- The last mechanical stop for a robot's swing: it hangs from the turning frame and hits a fixed lug if the control fails.
- Datum: underside of the frame's chin; the pin's axis is upright, 280 mm from the swing axis.
- Frame: a socket of 42.5 mm diameter, 68 mm deep, then an M24 thread at least 30 mm deep.
- Lug: its top is 76 mm below the datum, with edges rounded by 6 mm. Its cast sides have 1.5 degrees of draft and are wider lower down.
- Screw heads on the base pass beneath, 124 mm below the datum.
- Room to draw the pin out: 223 mm below the datum with the robot facing straight ahead, over a recess in the base; elsewhere about 180 mm at most.
- Load: 5,500 N m of peak drive torque, or 19.6 kN at the pin, without lasting bend. In a crash at full speed the pin may bend, but the frame's thread must survive.
- Replaceable from below with a spanner. 1,000 a year.

A crash should ruin a cheap turned part and leave the frame casting whole. If the thread took the bending, it would tear, so the full 42.4 mm shank stands 68 mm deep in the socket, and the M24 is there to hold it up. A 42 mm shank would leave 0.25 mm all round, but a pin held by its shoulder bows only 0.23 mm at the socket's mouth under 19.6 kN, so the thread would take the bending before the shank met the wall. At 42.4 mm the play is 0.05 mm all round, and 0.09 mm at most with the shank turned to h8 and the socket bored to H8, which is asked of the frame's designer. The shank then meets the wall at about 40% of that load at most, and from there the wall takes the bending. Any paint stops at the chin, since a coat would fill the play.

The pin sticks out 118 mm. That clears the screw heads by 6 mm and overlaps the lug by 42 mm. The lug is wider lower down, so the blow lands near the pin's lower end, up to 117 mm below the chin, and 19.6 kN makes 2.29 kN m. Divided by 7,480 mm³ for a 42.4 mm round, that is 306 MPa, which heat-treated 42CrMo4 takes without yielding. A crash at speed goes beyond that and bends the pin.

It is turned from bar, with a 6 mm relief between shank and thread so that the shoulder seats fully. Two flats, 36 mm across and 24 mm long, are milled at the lower end for the spanner. The pin is 216 mm long over all, so it comes out only over the recess in the base, with 7 mm to spare: turn the robot straight ahead first.

The part in build123d (millimetres):

```python
"""Stop pin, upright as fitted: z = 0 is its lower end, and the chin's underside lies at z = 118."""

import math
from build123d import *

STOP_PIN = 42.4  # h8, bare in the frame's 42.5 mm socket, so that the wall takes the bending and not the thread
STOP_PIN_LENGTH = 186
STOP_THREAD = (24, 30)


def belt(circles):
    """The outline that runs anticlockwise round circles (u, v, r), like a belt; a negative r is a hollow."""
    normals = [math.atan2(b[1] - a[1], b[0] - a[0]) - math.acos((a[2] - b[2]) / math.dist(a[:2], b[:2])) for a, b in zip(circles, circles[1:] + circles[:1])]
    rim = lambda circle, angle: Vector(circle[0] + circle[2] * math.cos(angle), circle[1] + circle[2] * math.sin(angle))
    edges = []
    for k, circle in enumerate(circles):
        before, after = normals[k - 1], normals[k]
        if circle[2]:
            turn = (after - before) % math.tau - math.tau * (circle[2] < 0)
            edges.append(Edge.make_three_point_arc(rim(circle, before), rim(circle, before + turn / 2), rim(circle, after)))
        edges.append(Edge.make_line(rim(circle, after), rim(circles[(k + 1) % len(circles)], after)))
    return Face(Wire(edges))


def outline(points):
    """The outline through corners (u, v) or (u, v, radius)."""
    points = [p for k, p in enumerate(points) if p[:2] != points[k - 1][:2]]
    if sum(a[0] * b[1] - b[0] * a[1] for a, b in zip(points, points[1:] + points[:1])) < 0:
        points = points[::-1]
    circles = []
    for before, corner, after in zip(points[-1:] + points, points, points[1:] + points[:1]):
        centre, radius = Vector(corner[:2]), corner[2] if len(corner) > 2 else 0
        if radius:
            a, b = (Vector(before[:2]) - centre).normalized(), (Vector(after[:2]) - centre).normalized()
            centre += (a + b).normalized() * (radius / math.sin(math.radians(a.get_angle(b)) / 2))
            radius = math.copysign(radius, b.cross(a).Z)
        circles.append((centre.X, centre.Y, radius))
    return belt(circles)


def turned(profile, plane=Plane.XY):
    """A profile of corners (r, z) revolved about the plane's axis."""
    with BuildPart() as body:
        revolve(Plane(plane.origin, plane.x_dir, -plane.y_dir) * outline(profile), Axis(plane.origin, plane.z_dir))
    return body.part


STOP_FLATS = (36, 24)  # across, length
STOP_PIN_PROFILE = [(0, 0), (STOP_PIN / 2 - 1, 0), (STOP_PIN / 2, 1), (STOP_PIN / 2, STOP_PIN_LENGTH - 1), (STOP_PIN / 2 - 1, STOP_PIN_LENGTH), (9.8, STOP_PIN_LENGTH), (9.8, STOP_PIN_LENGTH + 6), (STOP_THREAD[0] / 2, STOP_PIN_LENGTH + 6),
                    (STOP_THREAD[0] / 2, STOP_PIN_LENGTH + STOP_THREAD[1] - 2), (STOP_THREAD[0] / 2 - 2, STOP_PIN_LENGTH + STOP_THREAD[1]), (0, STOP_PIN_LENGTH + STOP_THREAD[1])]

with BuildPart() as stop:
    add(turned(STOP_PIN_PROFILE))
    with Locations((STOP_FLATS[0] / 2 + 5, 0, 0), (-STOP_FLATS[0] / 2 - 5, 0, 0)):
        Box(10, STOP_PIN, 2 * STOP_FLATS[1], mode=Mode.SUBTRACT)

result = stop.part
```
